Two of these, identical and back to back, form the body of a mecanum wheel. They hold its sixteen rollers and join them to the hub.

Datum: wheel's middle; z along the axle, mm. Roller middles lie on a 43 radius. At the roller on the x axis, the pin leans 45 degrees from z toward +y. Each roller turns on a sleeve, clamped by an M2 screw between two flat faces 26 apart, one on each plate.

At the centre a spacer, 36 in diameter, has its ends at z ±6.8. A 16.9 spigot passes through, and six M3 bolts on a 30 circle clamp everything. Nearer the rim the two plates should touch at z 0, where a 1.5 pin at radius 24.1 sets them ear to ear.

The tyres run on a 48.5 radius and may give by 1; nothing else may touch the floor. One roller may carry 54 N, with 20 N along the floor. We need 800 a year.

Each plate has to offer sixteen flat faces at 45 degrees, all at the same distance from the wheel's middle. Pressing a sheet forms them together in one tool, so they agree with each other. The blank is 1.2 mm 5052-O, cut by laser, which saves a blanking die at this volume.

From the centre outward there is a raised boss that sits on the spacer, a flat valley at z 0 where the plates touch, and a cone at 40 degrees. Boss and valley give the thin sheet depth, and so stiffness.

The cone's rim is folded into sixteen steps. Each ends in an ear, square to its roller's pin and 13 mm from the roller's middle, with a 2.2 mm hole for the screw. The ears are trimmed at 47 mm radius, so they stay off the floor when the rubber gives by 1 mm.

The sheet is soft because the folds stretch the rim. Measured along them at 42.5 mm radius it is about 16 x 21.5 = 344 mm long, but its metal comes from a circle of about 50 mm radius in the blank, which is 314 mm round. It must stretch by about 10% on average, and by more in places. 5052-H32 breaks at about 12%, so it would be likely to split. 5052-O stretches by about 25% and hardens again as it is pressed. The ridges between the steps have an inside radius of 1.2 mm. Sharp ones would make the rim 355 mm long, a stretch of 13%, and would cut into the sheet.

Where it isn't stretched, 5052-O yields at about 90 MPa, half as much as H32. The valley is the place to check. A roller's 20 N at 24.5 mm and its 54 N at up to 9 mm aside bend it with about 1 N m. If only a third of the valley bears that, 50 mm of both sheets, the stress is 1000 / (2 x 50 x 1.2² / 6) = 42 MPa.

The 17 mm bore centres on the spigot. The 1.5 mm hole in the valley takes the pin, so the two plates fit in one position only.

The part in FreeCAD (millimetres):

```python
"""Right-hand plate."""

import FreeCAD as App
import Part
from FreeCAD import Vector
from math import atan2, degrees, hypot, radians, sin, sqrt, tan

CLEAR_M2 = 2.2
CLEAR_M3 = 3.4
WHEEL_R = 48.5
ROLLERS = 16
ROLLER_R = 5.5
ROLLER_CIRCLE = WHEEL_R - ROLLER_R
EAR_GAP = 26
PLATE_T, BOSS_H, BOSS_R, VALLEY_IN_R, VALLEY_OUT_R = 1.2, 8, 19, 22.5, 25.5  # soft 5052-O sheet, as the folds stretch the rim
CLOCK_PIN_D = 1.5
CLOCK_PIN_R = 24.1
CONE_ANGLE, RIM_R, STEP_SIDE, EAR_R, EAR_TIP_R = 40, 42.5, 5.4, 3.8, 47
WHEEL_BORE, WHEEL_BOLTS, WHEEL_BOLT_R = 17, 6, 15

ORIGIN, X, Z = Vector(0, 0, 0), Vector(1, 0, 0), Vector(0, 0, 1)


def outline(*corners):
    """A polygon through (x, y) corners; a third number rounds that corner."""
    points = [Vector(c[0], c[1], 0) for c in corners]
    turns = []
    for i, corner in enumerate(corners):
        point = points[i]
        if len(corner) == 3:
            radius = corner[2]
            before = (points[i - 1] - point).normalize()
            after = (points[(i + 1) % len(points)] - point).normalize()
            half = before.getAngle(after) / 2
            inward = (before + after).normalize()
            turns.append([point + before * (radius / tan(half)),
                          point + inward * (radius / sin(half) - radius),
                          point + after * (radius / tan(half))])
        else:
            turns.append([point])
    edges = []
    for last, turn in zip(turns[-1:] + turns[:-1], turns):
        edges.append(Part.LineSegment(last[-1], turn[0]).toShape())
        if len(turn) == 3:
            edges.append(Part.Arc(*turn).toShape())
    return Part.Face(Part.Wire(edges))


def polar(shape, count):
    """Copies of a shape, evenly spaced around the axle."""
    return [shape.rotated(ORIGIN, Z, i * 360 / count) for i in range(count)]


def plate_form(hand, lift):
    """All that lies under a wheel plate's inner face (lift 0) or its outer face (lift PLATE_T): boss, valley, cone and sixteen steps."""
    top, reach = BOSS_H - PLATE_T + lift, WHEEL_R + 8
    flank = (lift - PLATE_T) * tan(atan2(BOSS_H - PLATE_T, VALLEY_IN_R - BOSS_R) / 2)
    cone_r, hollow_r = VALLEY_OUT_R + (PLATE_T - lift) * tan(radians(CONE_ANGLE) / 2), 2 * PLATE_T - lift

    along, aside = EAR_GAP / 2 + lift, STEP_SIDE - lift
    y, z = hand * (along + aside) / sqrt(2), (along - aside) / sqrt(2)
    step = outline((y, z, hollow_r), (y + 30, z + 30), (y - 30, z + 30))
    step = step.rotated(ORIGIN, Vector(1, 1, 1), 120)  # x to y, y to z
    step = step.translated(Vector(VALLEY_IN_R, 0, 0)).extrude(Vector(WHEEL_R, 0, 0))

    profile = outline((0, -10), (reach, -10), (reach, lift + (reach - cone_r) * tan(radians(CONE_ANGLE))), (cone_r, lift, hollow_r),
                      (VALLEY_IN_R + flank, lift, hollow_r), (BOSS_R + flank, top, PLATE_T + lift), (0, top))
    profile = profile.rotated(ORIGIN, X, 90)
    profile = profile.rotated(ORIGIN, Z, hand * 180 / ROLLERS)  # the cone's seam stays clear of the steps' corners
    form = profile.revolve(ORIGIN, Z, 360)
    form = form.cut(polar(step, ROLLERS))
    # The ridges between the steps, and the folds that run from them along the cone
    ridges = [e for e in form.Edges if any(abs(hypot(v.X, v.Y) - RIM_R) < 2 for v in e.Vertexes)]
    return form.makeFillet(PLATE_T + lift, ridges)


hand = 1

base, height = Vector(0, 0, -WHEEL_R), 2 * WHEEL_R
ear_at = Vector(ROLLER_CIRCLE, hand * (EAR_GAP + PLATE_T) / 2 / sqrt(2), 0)
rim = Part.makeCylinder(RIM_R, height, base)
rim = rim.rotated(ORIGIN, Z, degrees(atan2(ear_at.y, ear_at.x)))  # the seam lies inside an ear
ear = Part.makeCylinder(EAR_R, height, base + ear_at)
rim = rim.fuse(polar(ear, ROLLERS)).removeSplitter()
corners = [e for e in rim.Edges
           if e.Length > WHEEL_R and abs(hypot(e.CenterOfMass.x, e.CenterOfMass.y) - RIM_R) < 0.01]
rim = rim.makeFillet(2.5, corners)
rim = rim.common(Part.makeCylinder(EAR_TIP_R, height, base))  # the ears stay off the floor when the rubber gives
bolt = Part.makeCylinder(CLEAR_M3 / 2, height, base + Vector(WHEEL_BOLT_R, 0, 0))
rim = rim.cut([Part.makeCylinder(WHEEL_BORE / 2, height, base),
               Part.makeCylinder(CLOCK_PIN_D / 2, height, base + Vector(0, CLOCK_PIN_R, 0))] + polar(bolt, WHEEL_BOLTS))

plate = plate_form(hand, PLATE_T).cut(plate_form(hand, 0))
plate = plate.common(rim)
# A roller's pin is at 45 degrees to the axle
pin_dir = Vector(0, hand, 1).normalize()
pin = Part.makeCylinder(CLEAR_M2 / 2, 3 * PLATE_T,
                        Vector(ROLLER_CIRCLE, 0, 0) + pin_dir * (EAR_GAP / 2 - 1.5 * PLATE_T), pin_dir)
plate = plate.cut(polar(pin, ROLLERS))

result = plate
Part.show(result)
```
